This arm carries the lid of a household robot and lets it open past a fixed panel. Two per robot, 200,000 a year.

Datum is the hinge pin's axis; distances are rearward and up, in mm.
- Pin: 3 across, 30 long, held beyond both sides of the arm.
- Fixed panel: its rear edge is 13.7 behind the pin at its underside, 3 up. It is 3 thick, and the edge leans forward 10° toward the top.
- Lid: PC-ABS, underside 3 up. Two ribs 20.3 apart, from 19.8 to 28 behind the pin, take the arm between them; a cross rib 1.4 wide and 0.7 high lies at 24.
- Free room: 22 below the pin and 30 behind it.

The lid turns 92° and must stop there against the panel's lower edge. Worst load: 5 N by hand at the lid's far edge, 213 from the pin, on one arm alone. Dry, indoors.

A straight arm would hit the panel's edge long before 92°. So this one is a swan neck: a spoke runs down from the pin, and an arc between radii 15 and 19.8 leads up behind the panel. The panel's farthest corner is 14.5 from the pin, so the arc passes it by 0.5.

When open, the 4.6 thick spoke lies against the panel's lower edge and is the stop.

The end is a plate 4 thick with a groove for the lid's cross rib. It is PC-ABS like the lid, so the two can be welded. Worst section: under the groove, 20 wide, where draft leaves 3.2 at one side and 2.8 at the other. That is 45 mm⁴ with the outer fibre 1.6 from the middle, or 28 mm³. 5 N × 189 mm over 28 mm³ is 34 MPa, which PC-ABS stands for a hand load.

But for draft the profile is constant over the 20 mm width, so it moulds in one half without slides. The bore tapers from 3.5 to 3.15 for draft and runs free on the pin.

The part in CadQuery (millimetres):

```python
"""Hinge arm. A swan neck that lifts the lid's edge over the front panel.

Drawn about the pin's axis, which is z, with x rearward and y up.
LID_UNDER, SEAM_Y, HINGE_Y and HINGE_Z are places in the robot; only their differences count here.
"""

import math
import cadquery as cq

DRAFT = 0.6
LID_UNDER = 77
SEAM_Y = -34
SEAM_GAP = 0.6
HINGE_Y = -48
HINGE_Z = 74
HINGE_W = 20
HINGE_PIN = 3
LID_ANGLE = 92
NECK_IN, NECK_OUT, HINGE_KEY, HINGE_END = 15, 19.8, 24, 28  # from the pin: the arm's neck, its locating groove and its end


def slope(height, lean=DRAFT):
    return abs(height) * math.tan(math.radians(lean))


def rect(x0, x1, y0, y1):
    """A block across the hinge's width, its sides leaning in toward +z."""
    return (
        cq.Workplane("XY", origin=((x0 + x1) / 2, (y0 + y1) / 2, -HINGE_W / 2))
        .rect(x1 - x0, y1 - y0)
        .extrude(HINGE_W, taper=DRAFT)
    )


def disc(r, lean=DRAFT):
    """A round across the hinge's width; a negative lean widens it toward +z."""
    return cq.Workplane(
        obj=cq.Solid.makeCone(r, r - HINGE_W * math.tan(math.radians(lean)), HINGE_W, cq.Vector(0, 0, -HINGE_W / 2))
    )


under, half = LID_UNDER - HINGE_Z, 2.3
reach = SEAM_Y - SEAM_GAP / 2 - HINGE_Y
stop = math.degrees(math.atan2(under, reach) - math.asin(half / math.hypot(under, reach)))
spoke = stop - LID_ANGLE - 0.2

neck = (
    disc(NECK_OUT)
    .cut(disc(NECK_IN, -DRAFT))
    .intersect(rect(-30, 30, -half, 30).rotate((0, 0, 0), (0, 0, 1), spoke))
    .intersect(rect(-30, 30, -30, under))
)
arm = (
    neck
    .union(rect(0, NECK_IN + 2, -half, half).rotate((0, 0, 0), (0, 0, 1), spoke))
    .union(disc(2.8))
    .union(rect(NECK_IN + 1, HINGE_END, under - 4, under))
)

# A hole for the pin, with a lead-in chamfer at its mouth
top, r = HINGE_W / 2, (HINGE_PIN + 0.5) / 2
bore = (
    cq.Workplane("XZ")
    .polyline([(0, top), (r + 0.3, top), (r, top - 0.3), (r - slope(HINGE_W, 0.5), -top), (0, -top)])
    .close()
    .revolve(360, (0, 0), (0, 1))
)

# The locating groove widens toward +z
grow = slope(HINGE_W)
key = rect(
    HINGE_KEY - 0.75 - grow, HINGE_KEY + 0.75 + grow, under - 0.8 - grow, under + 1 + grow
).mirror("XY")

result = arm.cut(bore).cut(key)
```
